Four of these carry a gantry's bridge on two flat rails. Origin: the rail's outer top edge, y outward, z up. The rail is 88 mm wide and 24.5 mm thick, overhangs its seat by 26 mm on the outer side, and has M12 cap heads and dowels standing 12 mm high along y = -68. The bridge's plate lies at z = 66; on the guided runway it has a 44 mm hole over each outer edge roller's nut. Bought stud rollers do the rolling: one 62 x 28 mm (24 mm stud) on top, and 47 x 24 mm ones with eccentric 24 mm collars under the overhang and, on one runway only, against both rail edges. On the other runway the block must be free to drift 3 mm. In hard braking a block sees about 19 kN down, and those on the guided runway share up to 6 kN sideways. The lower and outer eccentrics must stay reachable, and a wiper goes on one end. Forty a year.

All rollers need accurate seats in one stiff body. At forty a year no casting pattern pays, so the block is milled from ductile iron bar. It is cut from five sides (top, underside, outside and both ends): three set-ups are enough with an indexing table, while a plain mill takes five.

- The body is 200 mm long and 195 mm wide. A notch 84 mm wide lets the top roller stand inside it, which keeps the plate only 66 mm above the rail.
- A cheek 70 mm wide hangs outside the rail, 3 mm from its edge, and holds the top and lower rollers in a 28 mm wall. Those 3 mm are also the drift.
- Two vertical seats at x = 71 take the edge rollers. On the floating runway they stay empty, so one block serves both.
- 44 mm wells from above let a socket reach the edge rollers' nuts: the outer one through the plate's hole, the inner one only before the plate is on.
- A groove 28 mm wide and 14 mm deep, its roof 15 mm above the rail, clears the top of the screw heads by 3 mm. Beside the 18 mm heads it leaves 5 mm, and still 4.25 mm where a head sits 0.75 mm off centre in its 13.5 mm hole, which is enough for the 3 mm drift. A groove 24 mm wide would stop the floating block after 2.25 mm.
- Six M12 screws and a 20 mm pin join it to the plate. Both ends are tapped M6, so the wiper fits either.

CAD program (CadQuery, mm):

```python
"""X roller block."""

import cadquery as cq

PITCH = {6: 1, 12: 1.75}  # ISO 261
SEAT_CUT = 1  # milled off the bridge's plate where the block is seated; the M12 threads are that much deeper
NUKR62_D, NUKRE47_D = 62, 47
SEAT, THROW = 24, 1  # seat: its bore H7; throw: of an eccentric collar
SOCKET_ROOM = 44
RAIL_W, RAIL_H = 88, 24.5
SCREW_IN = 68
HALF, HIGH, INNER, OUTER = 100, 66, -140, 55
WALL, NOTCH, CHEEK, SIDE_X = 28, 42, 35, 70
SCREWS = [(58, -72), (58, -17), (-58, -72), (-58, -17), (85, -45), (-85, -45)]
ROLLER_COLLAR, CHEEK_GAP, CUTTER_R = 1, 3, 10  # lower and side rollers are turned against the rail, then locked by their nuts
GROOVE_W, GROOVE_H = 28, 15  # passes over the rail's screw heads, with room beside them for the drift
PIN_D = 20
PIN_DEEP = 5
WIPER_Y, WIPER_Z = (-22, -4), 12

block_bottom = -RAIL_H - NUKRE47_D
thick = HIGH - ROLLER_COLLAR
side_y = (NUKRE47_D / 2, -RAIL_W - NUKRE47_D / 2)


def tapped(plane, points, m, thread):
    """Blind tapped holes as drill and tap leave them, going down from the plane."""
    d = round(m - PITCH[m], 1)
    depth = thread + 3 * PITCH[m]
    hole = (
        cq.Workplane("XZ")
        .polyline([(0, 0), (m / 2, 0), (m / 2, -thread), (d / 2, -thread), (d / 2, -depth), (0, -depth - 0.3 * d)])
        .close()
        .revolve(360, (0, 0), (0, 1))
        .val()
    )
    return cq.Workplane(plane).pushPoints(points).eachpoint(lambda loc: hole.moved(loc), True)


# room for the load roller
roller_room = (
    cq.Workplane("XY", origin=(0, INNER, ROLLER_COLLAR))
    .box(2 * NOTCH, CHEEK_GAP - INNER, thick, centered=(True, False, False))
    .edges("|Z and >Y")
    .fillet(CUTTER_R)
)
# room for the nuts
nut_room = cq.Workplane("XY", origin=(0, CHEEK_GAP + WALL, ROLLER_COLLAR)).box(
    2 * CHEEK, OUTER - CHEEK_GAP - WALL, thick, centered=(True, False, False)
)
groove = cq.Workplane("XY", origin=(0, -SCREW_IN, 0)).box(2 * HALF, GROOVE_W, GROOVE_H, centered=(True, True, False))
cheek = cq.Workplane("XY", origin=(0, CHEEK_GAP, block_bottom)).box(
    2 * CHEEK, WALL, ROLLER_COLLAR - block_bottom, centered=(True, False, False)
)

piece = (
    cq.Workplane("XY", origin=(0, INNER, ROLLER_COLLAR))
    .box(2 * HALF, OUTER - INNER, thick, centered=(True, False, False))
    .cut(roller_room)
    .cut(nut_room)
    .cut(groove)
    .union(cheek)
)

# The side rollers' seats, the pin's hole, and the seats in the cheek
top = cq.Workplane("XY", origin=(0, 0, HIGH))
piece = (
    piece.copyWorkplane(top)
    .pushPoints([(SIDE_X + THROW, y) for y in side_y])
    .cboreHole(SEAT, SOCKET_ROOM, thick - WALL)
    .copyWorkplane(top)
    .pushPoints([(-SIDE_X, side_y[1])])
    .circle(PIN_D / 2)
    .cutBlind(-PIN_DEEP)
    .copyWorkplane(cq.Workplane("XZ", origin=(0, CHEEK_GAP + WALL, 0)))
    .pushPoints([(0, NUKR62_D / 2), (THROW, -RAIL_H - NUKRE47_D / 2)])
    .circle(SEAT / 2)
    .cutBlind(WALL + 4)
)

# The tapped holes of the mounting face and of the wipers
piece = piece.cut(tapped(top.plane, SCREWS, 12, 2 * 12 + SEAT_CUT))
for s in (1, -1):
    end = cq.Plane(origin=(s * HALF, 0, WIPER_Z), xDir=(0, 1, 0), normal=(s, 0, 0))
    piece = piece.cut(tapped(end, [(y, 0) for y in WIPER_Y], 6, 10))

result = piece
```
